A servo motor's rotor core is a pile of sheets with arc magnets glued round it. The magnets lie in three rows, each 45 mm long. The middle row is square to the key; the two outer rows are turned 3.33° from it, one each way. This job is the sheet under the outer rows.

- Magnets: six to a row, 60° apart, each 50° wide, inner radius 31.5 mm, 7.5 mm thick. The sheets must place them at their angle.
- Shaft: 34.05 mm, press fit, with a keyway 6 mm wide and 2.5 mm deep, midway between two poles of the middle row.
- Peak torque of the whole core, 135 mm long: 21 Nm.
- The core carries the magnets' field, which is steady.
- 72,000 a year, 36 to a motor.

A steady field causes hardly any eddy loss, so thick, cheap sheet will do: DC01, 2.5 mm, eighteen to a row. A compound die stamps rim and bore in one stroke, which keeps them true to each other.

The rim is 63 mm across and carries six pips, 5.3 mm wide and 1.5 mm high. Two neighbouring magnets leave 10°, or 5.5 mm, between them at that radius, so each pip fills the gap with about 0.1 mm to spare on either side.

The pips are turned by 3.33° against the key tab. Turned over, the same sheet leans the other way, so one die serves both outer rows.

The tab is 5.8 mm wide and stands 2.2 mm into the keyway, 0.3 mm off its floor. If the press fit slipped, each tab would carry 21/54 = 0.39 Nm, some 24 N. Six 6.5 mm holes lie on a 48.5 mm circle.

The model, in FreeCAD:

```python
"""Skew sheet. Lies under the rear magnets, and turned over under the front ones."""

import FreeCAD as App
import Part
from FreeCAD import Vector

slots, poles = 36, 6
slot_pitch = 360 / slots
core_d = 63
core_bore = 34
core_sheet_t = 2.5
core_hole_circle, core_hole_d = 48.5, 6.5
magnets_in_row = 3
skew = slot_pitch / magnets_in_row
pip_w, pip_h = 5.3, 1.5
core_key_w, core_key_depth = 6, 2.5

origin, axis = Vector(0, 0, 0), Vector(0, 0, 1)


def core_punch():
    """The bore, with the tab that keys each sheet to the shaft."""
    # The cylinder's seam lies under the tab
    bore = Part.makeCylinder(core_bore / 2, core_sheet_t).rotated(origin, axis, 90)
    tab_w, tab_h = core_key_w - 0.2, core_key_depth - 0.3
    tab = Part.makeBox(tab_w, 2 * tab_h, core_sheet_t,
                       Vector(-tab_w / 2, core_bore / 2 - tab_h, 0))
    return bore.cut(tab)


def core_blank(turn):
    """The rim, with a pip between each two magnets."""
    start = 180 / poles + turn
    # The cylinder's seam lies under the first pip
    disc = Part.makeCylinder(core_d / 2, core_sheet_t).rotated(origin, axis, start)
    pip = Part.makeBox(2 * pip_h, pip_w, core_sheet_t,
                       Vector(core_d / 2 - pip_h, -pip_w / 2, 0))
    pip = pip.makeFillet(0.8, [e for e in pip.Edges if e.BoundBox.ZLength > core_sheet_t / 2])
    pips = [pip.rotated(origin, axis, start + i * 360 / poles) for i in range(poles)]
    return disc.multiFuse(pips).removeSplitter()


turn = skew

sheet = core_blank(turn).cut(core_punch())
hole = Part.makeCylinder(core_hole_d / 2, core_sheet_t, Vector(core_hole_circle / 2, 0, 0))
for i in range(poles):
    sheet = sheet.cut(hole.rotated(origin, axis, i * 360 / poles))

result = sheet.removeSplitter()
Part.show(result)
```
